At the top of an electric cylinder, a cap closes the barrel, guides the 35 mm rod and stops the piston at the end of its travel. Take heights from the barrel's end face, positive outward. The barrel is 75 mm square with 8 mm corners, bored 64 mm by 18 deep, and has M8 threads 22 mm deep on a 56.5 mm square for M8 × 25 screws. The cap holds a wrapped bush, 39 mm outside and 20 long, a 43 × 5 mm snap-in wiper whose lip needs a 41 mm opening, and a 60 × 2.5 O-ring. A rubber buffer, 54 × 39 mm and 16 long, must meet the piston at −30 and be free to bulge; it can push outward with 7 kN. The rod's spanner flats stand at +27 when it is parked, and come down to +17 in the hardest stop; they must not reach the wiper, which is 8 mm high with its lip. The machine stands indoors among visitors; 600 caps are needed yearly.

Bush, wiper and spigot must lie on one axis, so this 6061-T6 cap is turned, and its 75 mm square outside and screw holes are milled.

The buffer's position sets the inside. Its seat must lie at −14, so the spigot runs to −17 with a dish 3 mm deep. The dish wall opens at 45° to let the rubber bulge. At 7 kN the rubber presses on it with 6.4 MPa.

The 39 mm bush bore starts at the dish's floor and runs to +6, so the bush is backed over its full 20 mm. A 2 mm land separates it from the wiper's groove, at +8 to +13, and the wiper's lip leaves through a 41 mm opening at the top face, +15. The lip ends at +16, 1 mm short of the rod's flats at their lowest.

The screw heads are sunk 8.5 mm. That leaves 6.5 mm under each head and 18.5 mm of screw in the barrel, for 1.75 kN a screw. The O-ring groove squeezes its cord by a fifth.

CAD program (CadQuery, mm):

```python
"""Nose cap."""

import cadquery as cq

CLEAR = {4: 4.5, 5: 5.5, 6: 6.6, 8: 9, 10: 11, 12: 13.5}
LEAD_IN = 0.5
M8_BORE_D = 14
M8_BORE_DEPTH = 8.5
BARREL_W = 75
BARREL_R = 8
TIE_SQUARE = 56.5
NOSE_T = 15
NOSE_SPIGOT = 17
CAP_D = 64
CAP_PLAY = 0.12
ORING_D = 60
ORING_GROOVE_W = 3.3
ORING_LAND = 1.7
UPPER_BUFFER = (54, 39, 16)
BUFFER_SUNK, BUFFER_FLARE = 3, 2.5  # the buffer stands in a dish whose wall opens at 45 degrees, and leaves it free to bulge
BUSH_D = 39
BUSH_L = 20
NOSE_THROAT = 37
WIPER_D, WIPER_H, WIPER_LIP_D, WIPER_LIP_H = 43, 5, 41, 2             # closed groove to ISO 6195 A
TIE_HOLES = [(x * TIE_SQUARE / 2, y * TIE_SQUARE / 2) for x, y in ((1, 1), (-1, 1), (-1, -1), (1, -1))]


def lathe_piece(points):
    """A turned piece, from the (diameter, height) points of half its section."""
    return (
        cq.Workplane("XZ")
        .polyline([(d / 2, z) for d, z in points])
        .close()
        .revolve(360, (0, 0, 0), (0, 1, 0))
    )


def ring(outside, inside, height, z=0):
    return cq.Workplane("XY", origin=(0, 0, z)).circle(outside / 2).circle(inside / 2).extrude(height)


def cap_spigot(z, way, length):
    """Outline of a cap's spigot with its O-ring groove, from the barrel's end at z inward."""
    d, groove = CAP_D - CAP_PLAY, length - ORING_LAND
    steps = [(d, 0), (d, groove - ORING_GROOVE_W), (ORING_D, groove - ORING_GROOVE_W), (ORING_D, groove), (d, groove), (d, length - LEAD_IN), (d - 2 * LEAD_IN, length)]
    return [(d, z + way * h) for d, h in steps]


def buffer_dish(d, z, way):
    """Outline of a buffer's dish, from its mouth at z inward."""
    return [(d + 2 * BUFFER_FLARE, z), (d, z + way * BUFFER_FLARE), (d, z + way * BUFFER_SUNK)]


BUSH_Z = BUFFER_SUNK - NOSE_SPIGOT
NOSE_INSIDE = [*buffer_dish(UPPER_BUFFER[0], -NOSE_SPIGOT, 1), (BUSH_D + 2 * LEAD_IN, BUSH_Z), (BUSH_D, BUSH_Z + LEAD_IN), (BUSH_D, BUSH_Z + BUSH_L), (NOSE_THROAT, BUSH_Z + BUSH_L)]
WIPER_Z = NOSE_T - WIPER_LIP_H - WIPER_H
NOSE_RECESS = [(WIPER_LIP_D + 2 * LEAD_IN, NOSE_T), (WIPER_LIP_D, NOSE_T - LEAD_IN), (WIPER_LIP_D, WIPER_Z), (NOSE_THROAT, WIPER_Z)]

cap = (
    cq.Workplane("XY")
    .rect(BARREL_W, BARREL_W)
    .extrude(NOSE_T)
    .edges("|Z")
    .fillet(BARREL_R)
    .union(lathe_piece([(0, 0), *cap_spigot(0, -1, NOSE_SPIGOT), (0, -NOSE_SPIGOT)]))
    .cut(lathe_piece([(0, -NOSE_SPIGOT), *NOSE_INSIDE, *NOSE_RECESS[::-1], (0, NOSE_T)]))
    .cut(ring(WIPER_D, NOSE_THROAT, WIPER_H, WIPER_Z))
    .faces(">Z")
    .workplane(origin=(0, 0, NOSE_T))
    .pushPoints(TIE_HOLES)
    .cboreHole(CLEAR[8], M8_BORE_D, M8_BORE_DEPTH)
)

result = cap
```
